Design the target that tells a travelling carriage it has reached the front end of its beam. One goes on each of two beams, 40 a year.

Datum: the beam's upright side face and its top edge. Two inductive sensors, 18 mm across, pass at up to 1 m/s with their faces looking down, 92 mm out from the side face and 46 mm below the top edge. They read steel at 4 mm and see nothing beyond 8 mm. A third sensor passes 52 mm out, 31 mm below the top edge, and must not see your part.

The signal begins at your part's edge, which must be adjustable by 5 mm either way along the beam. The carriage can run on 59 mm after the second sensor's signal begins, and that signal has to last until then. The side face may be drilled and tapped.

The sensors look down, so the target is a flat leg, and the beam offers an upright face: an angle, folded once from 5 mm sheet. Mild steel gives inductive sensors their full range.

The leg's top lies 50 mm below the beam's edge, 4 mm under the two sensors it serves. The third sensor is then 19 mm above it, well out of range. The leg reaches 110 mm from the beam and covers the sensors' outer edge at 101 mm.

Along the beam it is 100 mm long. After 59 mm of overrun the second sensor's middle still has 41 mm of steel ahead, so the signal can't drop out.

The upright is 70 mm high. Four slots for M6 screws, each with 10 mm of slide along the beam, give the 5 mm either way. Two rows 28 mm apart keep the leg from tipping.

CAD program (FreeCAD, mm):

```python
"""Dog.

y = 0 is the beam's side face, and the leg points to -y. z = 0 is the part's lower edge, 120 mm below the beam's top edge.
"""

import FreeCAD as App
import Part
from FreeCAD import Vector
from math import sqrt


def grid(xs, ys):
    return [(x, y) for x in xs for y in ys]


def pair(half, middle=0):
    return (middle - half, middle + half)


CLEAR = {5: 5.5, 6: 6.6, 8: 9, 10: 11, 12: 13.5, 16: 17.5, 20: 22, 24: 26}
SHEET_T = 5
SETTING = 10  # the slots' slide along the beam
DOG_W, DOG_FOOT, DOG_SCREWS = 100, 2810, grid(pair(28), (12, 40))
FRONT_DOG_TOP, FRONT_DOG_REACH = 2880, 110  # low, under the outer lane


def bend_radius(thickness):
    return thickness if thickness < 3 else 1.2 * thickness


def folded(reach, height, thickness, x):
    """The section of a bent sheet, parallel to the YZ plane at x."""
    inner = bend_radius(thickness)
    outer = inner + thickness
    bend_y, bend_z = -outer, height - outer

    def point(y, z):
        return Vector(x, y, z)

    def on_bend(radius):
        return point(bend_y + radius / sqrt(2), bend_z + radius / sqrt(2))

    return Part.Face(Part.Wire([
        Part.makeLine(point(0, 0), point(0, bend_z)),
        Part.Arc(point(0, bend_z), on_bend(outer), point(bend_y, height)).toShape(),
        Part.makeLine(point(bend_y, height), point(-reach, height)),
        Part.makeLine(point(-reach, height), point(-reach, height - thickness)),
        Part.makeLine(point(-reach, height - thickness), point(bend_y, height - thickness)),
        Part.Arc(point(bend_y, height - thickness), on_bend(inner), point(-thickness, bend_z)).toShape(),
        Part.makeLine(point(-thickness, bend_z), point(-thickness, 0)),
        Part.makeLine(point(-thickness, 0), point(0, 0)),
    ]))


def slot(x, z, length, width, depth):
    """A slot along x, from y = 0 to -depth; length is between the end centres."""
    a, r = length / 2, width / 2
    profile = Part.Wire([
        Part.makeLine(Vector(x - a, 0, z - r), Vector(x + a, 0, z - r)),
        Part.Arc(Vector(x + a, 0, z - r), Vector(x + a + r, 0, z), Vector(x + a, 0, z + r)).toShape(),
        Part.makeLine(Vector(x + a, 0, z + r), Vector(x - a, 0, z + r)),
        Part.Arc(Vector(x - a, 0, z + r), Vector(x - a - r, 0, z), Vector(x - a, 0, z - r)).toShape(),
    ])
    return Part.Face(profile).extrude(Vector(0, -depth, 0))


def make_dog():
    section = folded(FRONT_DOG_REACH, FRONT_DOG_TOP - DOG_FOOT, SHEET_T, -DOG_W / 2)
    part = section.extrude(Vector(DOG_W, 0, 0))
    return part.cut([slot(x, z, SETTING, CLEAR[6], SHEET_T) for x, z in DOG_SCREWS])


result = make_dog()
Part.show(result)
```
